Four of these hold a barrier motor together, so 12,000 are needed a year. Each passes up through an ear of the lower end cover, in a clearance hole at least 5.3 mm wide, runs along the outside of the steel motor tube and pulls on an M5 thread in the aluminium upper shield. From the ear's underside it is 131.5 mm to the start of that thread and 140 mm to the shield's joint face, beyond which nothing may project. The tube is 110 mm in diameter and the rods lie on a 118 mm circle. Under the ear there is room for a head 16 mm wide, reached only from below. Together they carry some 2 kg of hanging parts and 2 N m of motor torque, in a damp cabinet.

The working load is small: about 5 N of weight on each rod, plus the motor's torque. What counts is a lasting clamp and a low price for 12,000 long, thin screws. Cold heading from C10C wire suits both, with the head formed in two blows and the thread rolled.

At 139 mm under the head, the rod ends 1 mm short of the joint face and engages 7.5 mm of thread, 1.5 diameters, which is sound in aluminium. Only the last 10 mm are threaded. The shank is 4.5 mm, thinner than the thread, so it passes the ear freely and leaves 1.75 mm to the tube.

The head is 8.5 mm across and 3 mm high, with a 3 mm hexagon socket, since a key reaches it straight from below where a spanner has no room. Zinc plating guards it against the damp.

The part in CadQuery (millimetres):

```python
"""Tie rod, drawn upside down: z = 0 is the head's seat, which bears on the ear's underside, and the thread points down, toward the shield."""

import math

import cadquery as cq

TIE_SHANK = 4.5
TIE_HEAD_D = 8.5
TIE_HEAD = 3
TIE_LENGTH = 139
TIE_THREAD = 10

TIE_SOCKET, TIE_SOCKET_DEPTH, TIE_CROWN = 3, 2, 1.2

shank, head = TIE_SHANK / 2, TIE_HEAD_D / 2
socket = (
    cq.Workplane("XY", origin=(0, 0, TIE_HEAD))
    .polygon(6, TIE_SOCKET / math.cos(math.pi / 6))
    .extrude(-TIE_SOCKET_DEPTH)
)
rod = (
    cq.Workplane("XY")
    .circle(head)
    .extrude(TIE_HEAD)
    .faces(">Z")
    .edges()
    .fillet(TIE_CROWN)
    .faces("<Z")
    .workplane()
    .circle(shank)
    .extrude(TIE_LENGTH - TIE_THREAD)
    .faces("<Z")
    .workplane()
    .circle(2.5)
    .extrude(TIE_THREAD)
    .cut(socket)
)

result = rod
```
